This panel closes the lowest strip of a driverless vehicle's long side and carries a rubber safety edge, 38 mm high, along its foot. Taking the middle of its lower edge as datum, the rounded end panels begin 1225 mm to either side, and a slot that must stay open for the safety scanners begins 118 mm up. The safety edge has M5 threads 19 mm up, at 450 and 1100 mm on both sides, and its lead comes through at the same height, 600 mm to one side. Horizontal ledges, 2 mm thick, join its inner face along top and bottom, and the lower one ties it to the frame. The lower one is left out for 132 mm around 780 mm on both sides, where the feet of the vehicle's jacks come down. It meets knocks of a few hundred newtons, dust and coolant mist; 60 are needed a year.

Everything that surrounds this panel is straight, so it stays a flat strip of 2450 × 118 mm, cut by laser from 2 mm DC01. Folding flanges along its edges would be the obvious way to stiffen it, but the ledges that join it along top and bottom already do that.

They also leave only about 114 mm of free height between them, so 2 mm is enough behind the safety edge. At the two gaps in the lower ledge, the safety edge's aluminium rail runs across and carries a knock to the ledge on either side.

Four 5.5 mm holes take the edge's M5 screws from inside, and a 12 mm hole passes its lead. All are cut with the outline. The panel is powder-coated after its ledges are welded on.

The part in CadQuery (millimetres):

```python
"""Lower side skirt.

The origin is on the floor under the vehicle's middle, with z up: the panel's outer face lies at y = -710 and its lower edge at z = 60.
"""

import cadquery as cq

CLEAR = {3: 3.4, 4: 4.5, 5: 5.5, 6: 6.6, 8: 9, 10: 11, 12: 13.5, 16: 17.5}  # ISO 273, medium

SKIRT_X, SKIRT_Y, SKIRT_R, SHEET = 1310, 710, 85, 2
STRAIGHT = SKIRT_X - SKIRT_R
FLOOR_GAP = 60
BUMPER_H = 38
SLOT_LOW = 178
SIDE_BUMPER_SCREWS = [(x, 0) for x in (-1100, -450, 450, 1100)]
SIDE_EDGE_LEAD = (SIDE_BUMPER_SCREWS[2][0] + 150, 0)
EDGE_LEAD_D = 12

skirt = (
    cq.Workplane("XY", origin=(0, -SKIRT_Y, FLOOR_GAP))
    .box(2 * STRAIGHT, SHEET, SLOT_LOW - FLOOR_GAP, centered=(True, False, False))
    .copyWorkplane(cq.Workplane("XZ", origin=(0, -SKIRT_Y, FLOOR_GAP + BUMPER_H / 2)))
    .pushPoints(SIDE_BUMPER_SCREWS)
    .hole(CLEAR[5])
    .pushPoints([SIDE_EDGE_LEAD])
    .hole(EDGE_LEAD_D)
)

result = skirt
```
